The electrics of a wall printer sit in a cabinet on its wheeled chassis, 130 mm above the floor, and this wall closes its left side, joining front and back sheets. From the lower front corner (back, up, in mm) their line runs 0,0; 232,0; 232,145; 120,145; 120,570; 70,570; 0,508. The wall carries a 120 mm fan (four M4 on a 105 mm square) centred at 115,74, a mains inlet at 50,200 (cut-out 27.5 × 47.5 mm, two M3 press nuts 40 mm apart), an earth stud M4 at 80,250 and a 22 mm emergency stop at 68,490. Fingers must not reach the fan's blades from outside, the stop is struck by hand, and 200 cabinets are built a year.

Everything here is an opening in a flat wall, so one laser-cut blank of 1.2 mm DC01 does the work, with no bends. It is welded to the front and back sheets round its edge, which stiffens it against blows on the stop. Its outline follows theirs, with corners rounded to 2.4 mm.

The fan needs no separate guard, because the grille is cut into the wall: 15 upright slots, 4 mm wide at 7 mm pitch, inside a 115 mm circle. A 12 mm test finger cannot enter, and about 55 cm² stays open for air. A bare fingertip cannot reach the blades either: they start 8.4 mm behind the wall's outer face, and ISO 13857 asks for 2 mm behind a slot of 4 mm. Slots 5 mm wide would leave about 60 cm² open, but they ask for 10 mm, and the blades would be 1.6 mm too near. Four 4.5 mm holes take the fan's screws.

The inlet has its cut-out and two 4.2 mm holes for M3 press nuts. The stop has a 22.3 mm hole and the earth stud a 4 mm one. The laser cuts all of them in the same pass as the outline, so their positions need no jig. Powder coat follows welding, with the earth point masked.

The part in CadQuery (millimetres):

```python
"""Cabinet left side. x runs back, y up and z into the cabinet; the lower front corner lies at x = -240, y = 0."""

import math
import cadquery as cq

CLEAR = {3: 3.4, 4: 4.5, 5: 5.5, 6: 6.6, 8: 9}
CLINCH = {3: (4.2, 6.3, 1.5), 4: (5.4, 7.9, 2), 6: (8.7, 11, 4)}  # shank, body, height
DECK_FRONT = -240
SHEET_T = 1.2
CABINET_H = 570
CABINET_BACK = -120
SLOPE_Z, SLOPE_Y, STEP_H, STEP_BACK = 508, -170, 145, -8
CABINET_EARTH = (-160, 250)  # in the left side, above the inlet
GRILLE_SLOT = 4  # a wider slot would let a fingertip reach the fan's blades (ISO 13857)
FAN_AT = (-125, 74)
FAN = 120
FAN_SCREWS = 105
FAN_RIM = 2
GRILLE_PITCH = 7
INLET_AT, INLET_CUTOUT, INLET_SCREWS = (-190, 200), (27.5, 47.5), 40  # IEC 60320 C14
STOP_BUTTON_AT = (-172, 490)


def cabinet_side_blank():
    return (
        cq.Workplane("XY")
        .polyline([(DECK_FRONT, 0), (STEP_BACK, 0), (STEP_BACK, STEP_H), (CABINET_BACK, STEP_H),
                   (CABINET_BACK, CABINET_H), (SLOPE_Y, CABINET_H), (DECK_FRONT, SLOPE_Z)])
        .close()
        .extrude(SHEET_T)
        .edges("|Z")
        .fillet(2 * SHEET_T)
    )


def fan_grille(size, screws):
    """Slots before a fan, and the holes for its screws."""
    radius = size / 2 - 2 * FAN_RIM
    side = math.ceil(radius / GRILLE_PITCH) - 1
    grille = cq.Workplane("XY")
    for x in range(-side * GRILLE_PITCH, side * GRILLE_PITCH + 1, GRILLE_PITCH):
        grille = grille.moveTo(x, 0).slot2D(2 * round(math.sqrt(radius**2 - x**2)), GRILLE_SLOT, 90)
    return grille.rarray(screws, screws, 2, 2).circle(CLEAR[4] / 2).extrude(SHEET_T)


inlet = (
    cq.Workplane("XY")
    .rect(*INLET_CUTOUT)
    .extrude(SHEET_T)
    .edges("|Z")
    .fillet(1)
    .translate((*INLET_AT, 0))
)
inlet_screws = [(INLET_AT[0] + dx, INLET_AT[1]) for dx in (-INLET_SCREWS / 2, INLET_SCREWS / 2)]

side = (
    cabinet_side_blank()
    .cut(fan_grille(FAN, FAN_SCREWS).translate((*FAN_AT, 0)))
    .cut(inlet)
    .pushPoints(inlet_screws)
    .circle(CLINCH[3][0] / 2)
    .cutThruAll()
    .pushPoints([STOP_BUTTON_AT])
    .circle(22.3 / 2)  # IEC 60947-5-1
    .cutThruAll()
    .pushPoints([CABINET_EARTH])
    .circle(4 / 2)
    .cutThruAll()
)

result = side
```
